Under the drone's nose, ground crew plug in the charger, turn the arming key and watch a lamp. Design the recess that holds these three.

Datum is the middle of the hull's opening, on the outer skin; Y aft, Z up. The opening is 56 x 140 with 20 mm corners, in a 2 mm skin. The skin runs from Z +8 at the front end to -3 at the rear, and curves up slightly to the sides.

Charge socket, key and lamp stand at Y -44, 0 and +44. Each has a 28 mm shoulder that sits on your piece from inside, an M20 thread reaching 16 mm below it, and a nut 30 across flats and 10 thick, tightened from outside. The lamp ends 48 mm below its shoulder, and must show at least 12 mm under the skin.

Pulling the charging plug takes up to 100 N. Expect rain and splashes. One per aircraft, 24 a year.

Its rim must follow a skin that curves both ways, and only 24 are needed a year. Printing in PA12 powder gives that rim without a tool. Paint keeps dirt out of the surface.

The piece is an upturned tray. Its pocket matches the opening, 56 x 140, so no edge shows. The 6 mm walls end on the hull's inner face as a bonding rim of about 2,300 mm². A 100 N pull on the plug puts less than 0.1 MPa on it.

The shoulders' seat lies at Z 30. The lamp then ends at Z -18, about 15 mm outside the skin, where it can be seen from the side. The floor is 3 mm: with the 10 mm nut that uses 13 of the 16 mm of thread.

The three holes are 20.4 mm. The nuts measure 35 mm over their corners, so at a pitch of 44 mm a socket spanner fits over each.

CAD program (FreeCAD, mm):

```python
"""Chin well. It holds the charge socket, the key and the lamp that shows the drives armed.
Drawn in the aircraft's coordinates: the middle of the hull's opening, on the outer skin, lies at X 0, Y -1490, Z 495. Y aft, Z up."""

import math

import FreeCAD as App
import Part
from FreeCAD import Vector

BOND = 0.1  # glue line
NOSE_Y, NOSE_Z = -1730, 601
ROOT_X, ROOT_Y, ROOT_CHORD, WING_Z = 436, -545, 880, 903  # where the wing leaves the shoulder
JOINT_Y = ROOT_Y + ROOT_CHORD  # ring joint between hull and tail cone
BELLY_Z = 490
NOSE_WALL = 2
HULL_WALL = 3
NOSE_SLOPE = math.degrees(math.atan2(WING_Z - NOSE_Z, ROOT_Y - NOSE_Y))
ROUND = ((22, 100), (46, 91), (69, 76), (87, 53), (96, 31))
BOWL = ((22, 100), (46, 97), (67, 80), (86, 54), (96, 30))
VEE = ((19, 100), (38, 100), (50, 84), (68, 53), (91, 21))
DEEP_VEE = ((21, 100), (43, 100), (58, 84), (78, 53), (97, 20))
ROOT_VEE = (*DEEP_VEE[:4], (98, 20))
SIDE = (68, 42, 20, 0)  # per cent of the last height, on to the seam, where no wing lies beside the body
BODY = (
    (NOSE_Y, 0, 0, 0, NOSE_Z, 0, ROUND),
    (-1715, 45, 45, 45, 563, 0, ROUND),
    (-1680, 80, 80, 80, 538, 0, ROUND),
    (-1590, 128, 128, 128, 508, 0, ROUND),
    (-1430, 174, 174, 174, 492, 0, ROUND),
    (-1250, 210, 210, 210, BELLY_Z, 0, BOWL),
    (-950, 258, 258, 255, BELLY_Z, 0.1, DEEP_VEE),
    (-720, 310, 310, 288, BELLY_Z, 0.7, VEE),
    (-610, 360, 358, 306, BELLY_Z, 1, VEE),
    (-565, 399, 384, 313, BELLY_Z, 1, VEE),
    (ROOT_Y, ROOT_X, 394, 315, BELLY_Z, 1, VEE),
    (-450, ROOT_X, 420, 321, BELLY_Z, 1, VEE),
    (-250, ROOT_X, 432, 322, BELLY_Z, 1, VEE),
    (0, ROOT_X, 425, 312, BELLY_Z, 1, VEE),
    (JOINT_Y, ROOT_X, 310, 288, BELLY_Z, 1, ROOT_VEE),
    (JOINT_Y + 100, ROOT_X, 300, 275, BELLY_Z, 1, ROOT_VEE),
)
WING_FOIL = ((0, 0), (0, -3.6), (8, -6), (30, -1.6), (66, -0.5), (100, 0))  # lower side

HALF_SPAN = 2500
ROOT_GAP = 1.5
WING_SPAN = HALF_SPAN - ROOT_X - ROOT_GAP
WING_SWEEP = 735  # how far the tip's leading edge lies aft of the root's
CHIN, CHIN_Y, CHIN_Z, CHIN_WALL, CHIN_FLOOR = (56, 140), -1490, 525, 6, 3
CHIN_PARTS = {"socket": CHIN_Y - 44, "key": CHIN_Y, "lamp": CHIN_Y + 44}


def bezier(points, t):
    while len(points) > 1:
        points = [[u + (v - u) * t for u, v in zip(a, b)] for a, b in zip(points, points[1:])]
    return points[0]


def faired(points, t):
    """The point at t, 0 to 1, of the cubic B-spline on a half section's polygon, square to the centre line."""
    last, before = points[-1], points[-2]
    net = [(-points[1][0], points[1][1]), *points, (2 * last[0] - before[0], 2 * last[1] - before[1])]
    k = min(int(t * (len(points) - 1)), len(points) - 2)
    s = t * (len(points) - 1) - k
    weights = ((1 - s) ** 3, 3 * s**3 - 6 * s * s + 4, 1 + 3 * (s + s * s - s**3), s**3)
    return [sum(w * p[i] for w, p in zip(weights, net[k:])) / 6 for i in (0, 1)]


def through(knots, rows, at):
    """The values at a place, on curves that pass through the rows and never overshoot them."""
    k = min(max(sum(knot <= at for knot in knots) - 1, 0), len(knots) - 2)
    rate = lambda i: [(b - a) / (knots[i + 1] - knots[i]) for a, b in zip(rows[i], rows[i + 1])]

    def slope(i):
        i0, i1 = max(i - 1, 0), min(i, len(knots) - 2)
        h0, h1 = knots[i0 + 1] - knots[i0], knots[i1 + 1] - knots[i1]
        return [3 * (h0 + h1) / ((2 * h1 + h0) / p + (h1 + 2 * h0) / q) if p * q > 0 else 0 for p, q in zip(rate(i0), rate(i1))]

    h = knots[k + 1] - knots[k]
    t = (at - knots[k]) / h
    return [
        (1 + 2 * t) * (1 - t) ** 2 * a + t * (1 - t) ** 2 * h * p + t * t * (3 - 2 * t) * b + t * t * (t - 1) * h * q for a, b, p, q in zip(
            rows[k], rows[k + 1], slope(k), slope(k + 1),
        )
    ]


def smooth(points):
    curve = Part.BSplineCurve()
    curve.interpolate(Points=points, Parameters=[float(k) for k in range(len(points))])
    return curve.toShape()


FOIL_TABLE = [bezier(WING_FOIL, k / 400) for k in range(401)]


def foil_height(share):
    """Height of the lower side of the aerofoil over its chord line, as a share of the chord."""
    k = min(sum(u <= 100 * share for u, h in FOIL_TABLE), 400)
    (u0, h0), (u1, h1) = FOIL_TABLE[k - 1], FOIL_TABLE[k]
    return (abs(h0) + (abs(h1) - abs(h0)) * (math.sqrt(100 * share) - math.sqrt(u0)) / (math.sqrt(u1) - math.sqrt(u0))) / 100


LEAD_SLOPE = WING_SWEEP / WING_SPAN
RUN_OUT = 20  # the surface runs on past the wing root


def seam_z(y):
    ahead = ROOT_Y - y
    return WING_Z - math.tan(math.radians(NOSE_SLOPE)) * (ahead + math.hypot(ahead, 4)) / 2


def blunt(wall):
    """Half the thickness of a trailing edge."""
    return 1.04 * wall + BOND


def half_section(y, count=40):
    """Points of the half section at y, below the seam, from the centre line to a little past the seam."""
    knots = [math.sqrt(r[0] - NOSE_Y) for r in BODY]
    values = through(knots, [[*r[1:6], *(v for p in r[6] for v in p)] for r in BODY], math.sqrt(y - NOSE_Y))
    width, fillet, body, keel, share = values[:5]
    if y > ROOT_Y:
        width = ROOT_X + (y - ROOT_Y) / LEAD_SLOPE
    end = min(width, ROOT_X) + RUN_OUT * math.tanh(max(width - ROOT_X, 0) / RUN_OUT)
    seam, fillet = seam_z(y) + 0.8 * (1 - share), min(fillet, width)
    high = seam - keel
    polygon = [(0, high), *((body * u / 100, high * v / 100) for u, v in zip(values[5::2], values[6::2]))]
    last, drop = polygon[-1]
    across = [last + (fillet - last) * k for k in (0.4, 0.62)] + [(last + (fillet - last) * 0.62 + end) / 2, end]
    polygon += [(x, drop * v / 100 * (1 - share)) for x, v in zip(across, SIDE)]
    points = []
    for k in range(count + 1):
        s = k / count
        x, h = faired(polygon, s + 0.95 * share * s**6 * (1 - s))
        if share > 0:
            chord = ROOT_CHORD + (ROOT_X - x) * LEAD_SLOPE
            aft = max(width - x, 0) * LEAD_SLOPE / chord
            h += share * (1 - h / high) * (chord * foil_height(aft) + blunt(HULL_WALL) * aft)
        points.append(Vector(x, y, seam - h))
    step = points[-1] - points[-2]
    return points + [points[-1] + step * (k + 0.4 * k * k / (1 + step.Length)) for k in (1, 2, 3)]


def section_points(y):
    """The points of a half section with their outward normals."""
    points, ahead, behind = (half_section(y + d) for d in (0, -0.04, 0.04))
    ways = [Vector(1, 0, 0)] + [(b - a).normalize() + (c - b).normalize() for a, b, c in zip(points, points[1:], points[2:])]
    normals = [way.cross(b - a).normalize() * -1 for way, a, b in zip(ways[:-3], ahead, behind)]
    return list(zip(points, normals + normals[-1:] * 4))


def stations():
    ys = [BODY[0][0] + 0.2]
    while ys[-1] < BODY[-1][0] - 55:
        ys.append(ys[-1] + min(50, 0.6 + 0.35 * (ys[-1] - NOSE_Y), 2.5 + 0.2 * abs(ys[-1] - ROOT_Y)))
    return ys


def fuselage(wall):
    """The room inside the wall of the body's lower half, as a solid. It reaches past the seam."""
    wires, ys = [], stations()
    for y in ys:
        half = [p - n * wall for p, n in section_points(y)]
        if y in (ys[0], ys[-1]):
            half = [Vector(p.x, half[0].y, p.z) for p in half]
        end, past = half[-1], seam_z(y) + 40 + wall
        start = Vector(-end.x, end.y, end.z)
        curve = smooth([Vector(-p.x, p.y, p.z) for p in half[:0:-1]] + half)
        lid = Part.makePolygon([end, Vector(end.x + 3, end.y, past), Vector(-end.x - 3, end.y, past), start])
        wires.append(Part.Wire([curve] + lid.Edges))
    return Part.makeLoft(wires, True, False, False, 8)


def chin_block(top, more=0.0):
    """A block with the well's rounded outline, 60 deep from its top."""
    wide, long = (v + 2 * more for v in CHIN)
    block = Part.makeBox(wide, long, 60, Vector(-wide / 2, CHIN_Y - long / 2, top - 60))
    return block.makeFillet(20 + more, [e for e in block.Edges if e.BoundBox.ZLength > 1])


part = chin_block(CHIN_Z, CHIN_WALL).common(fuselage(NOSE_WALL + BOND))
part = part.cut(chin_block(CHIN_Z - CHIN_FLOOR))
for y in CHIN_PARTS.values():
    part = part.cut(Part.makeCylinder(20.4 / 2, 100, Vector(0, y, CHIN_Z - 80)))

result = part
Part.show(result)
```
